- Joins the magnet ring of an outer-rotor motor to its shaft and drives the propeller. Cooling air must get through it.
- Height zero is the motor's mounting face.
- Ring: steel, 38.00 mm bore, 41 mm outside, top edge at 26.5 mm.
- Magnets: fourteen, 4.5 mm wide, against the ring's bore, upper ends at 24 mm. They need even spacing, and nothing magnetic may bridge them.
- Shaft: 5.53 mm, with a 7.2 mm collar whose top face is at 28 mm.
- Propeller: hub 15.6 mm across, plastic, clamped down at 33 mm by a nut. It must not slip.
- Windings reach up to 26.4 mm.
- Torque 0.64 N m at most; 17,500 rpm.
- 20,000 a year.

Everything here must run true about the shaft, so bore, spigot and outside are turned in one chucking, and openings are milled later. Aluminium 7075-T6 is light and doesn't short the magnets.

The spigot is 38.04 mm, a 0.04 mm press in the ring. Its lower 3 mm are cut into a comb with slots of 4.56 mm, which space the magnets and stop their ends at 24 mm. The bore is 5.50 mm, pressed on the shaft and backed by its collar.

Six spokes, 3 mm wide and 2.5 mm high, leave wide windows for air. Peak torque puts 34 N at the ring, under 6 N on each spoke; over 10 mm that bends it with about 15 MPa. The inside face lies at 28 mm, 1.6 mm above the windings.

The 14 mm propeller seat has six grooves across it, 0.3 mm deep, which bite into the plastic hub under the nut.

CAD program (CadQuery, mm):

```python
"""Bell cap."""

import math
import cadquery as cq

BASE_H = 24
LEAD_IN = 0.3
BELL_D = 41
RING_BORE = 38
Z_RIM = 26.5
POLES = 14
MAGNET_W = 4.5
COMB_H, COMB_PLAY, SPIGOT_PRESS = 3, 0.06, 0.04  # the cap's teeth space the magnets, and its spigot is pressed into the ring
RIM_H, Z_SPOKE, SPOKE_TOP_D, SPOKES, SPOKE_W = 1, 30.5, 36, 6, 3
Z_SLOPE = Z_RIM + RIM_H - LEAD_IN  # the spokes' slope starts below the rim's top, and breaks its edge
CAP_INSIDE_D, Z_CAP_INSIDE, Z_SPIGOT = 35, 28, BASE_H  # the magnets stop on the spigot
CAP_BORE = 5.5
SEAT_D, Z_SEAT, WINDOW_IN, WINDOW_R = 14, 33, 8, 1.6
GRIP_LINES, GRIP_DEPTH = 6, 0.3  # serrations that drive the propeller


def window_corner(radius, side):
    """The point at that radius on the flank of a spoke beside +x."""
    angle = side * (math.pi / SPOKES - math.asin(SPOKE_W / 2 / radius))
    return radius * math.cos(angle), radius * math.sin(angle)


def window_cutter(outer):
    """The opening between two spokes, about +x, out to that radius."""
    return (
        cq.Workplane("XY", origin=(0, 0, Z_RIM + RIM_H))
        .moveTo(*window_corner(WINDOW_IN, -1))
        .lineTo(*window_corner(outer, -1))
        .threePointArc((outer, 0), window_corner(outer, 1))
        .lineTo(*window_corner(WINDOW_IN, 1))
        .threePointArc((WINDOW_IN, 0), window_corner(WINDOW_IN, -1))
        .close()
        .extrude(Z_SPOKE - Z_RIM)
        .edges("|Z")
        .fillet(WINDOW_R)
    )


bore, spigot, inside, c = CAP_BORE / 2, (RING_BORE + SPIGOT_PRESS) / 2, CAP_INSIDE_D / 2, LEAD_IN
tips = Z_SPIGOT - COMB_H
cap = (
    cq.Workplane("XZ")
    .polyline([(bore + c, Z_CAP_INSIDE), (inside, Z_CAP_INSIDE), (inside, tips),
               (spigot - c, tips), (spigot, tips + c), (spigot, Z_RIM), (BELL_D / 2, Z_RIM), (BELL_D / 2, Z_SLOPE),
               (SPOKE_TOP_D / 2, Z_SPOKE), (SEAT_D / 2, Z_SPOKE), (SEAT_D / 2, Z_SEAT), (bore, Z_SEAT), (bore, Z_CAP_INSIDE + c)])
    .close()
    .revolve(360, (0, 0, 0), (0, 1, 0))
)

# a slot for each magnet
slots = (
    cq.Workplane("XY", origin=(0, 0, Z_SPIGOT))
    .polarArray(spigot, 0, 360, POLES)
    .rect(RING_BORE - CAP_INSIDE_D + 2, MAGNET_W + COMB_PLAY)
    .extrude(-COMB_H)
)
cap = cap.cut(slots)

# the spokes stand above the rim
window = window_cutter(BELL_D / 2 + 3)
for k in range(SPOKES):
    cap = cap.cut(window.rotate((0, 0, 0), (0, 0, 1), k * 360 / SPOKES))

groove = (
    cq.Workplane("XY")
    .box(SEAT_D + 1, GRIP_DEPTH * math.sqrt(2), GRIP_DEPTH * math.sqrt(2))
    .rotate((0, 0, 0), (1, 0, 0), 45)
    .translate((0, 0, Z_SEAT))
)
for k in range(GRIP_LINES):
    cap = cap.cut(groove.rotate((0, 0, 0), (0, 0, 1), k * 180 / GRIP_LINES))

result = cap
```
